Crew alongside need a bar to grab at the stern of an uncrewed survey boat. It runs athwartships, 113 mm above a small platform, and is welded into two upright aluminium plates, 8 mm thick and 50 mm wide, centred 265 mm either side of the boat's centre line; their eyes are bored to suit the bar. Provide at least 700 mm of bar, and let it take 500 N anywhere along it, in salt spray. Ten are needed each year.

A hand grips 32 mm comfortably, and a 32 mm eye leaves 9 mm of metal each side in a 50 mm plate. I use 6061-T6 tube, 32 x 2 mm, sawn square to 850 mm.

The worst pull is at a tip. Each end stands 156 mm past its plate, so 500 N gives 78 Nm, and with a section modulus of 1,331 mm³ the stress is 59 MPa. It falls right at the weld, where 6061-T6 softens to a yield of around 110 MPa, so there is still margin. Midway between the plates the same pull gives less, about 50 MPa.

The tube has no holes or bends. Its open ends take push-in plugs, and it is painted with its plates after welding.

The model, in OpenSCAD:

```openscad
// Rail. Drawn along z, which points to starboard: its port end is at z = 0, and the boat's centre line at z = 425.

$fn = 96;

RAIL_D = 32;
RAIL_WALL = 2;
RAIL_L = 850;

eps = 0.01;

difference() {
    cylinder(d = RAIL_D, h = RAIL_L);
    translate([0, 0, -eps])
        cylinder(d = RAIL_D - 2 * RAIL_WALL, h = RAIL_L + 2 * eps);
}
```
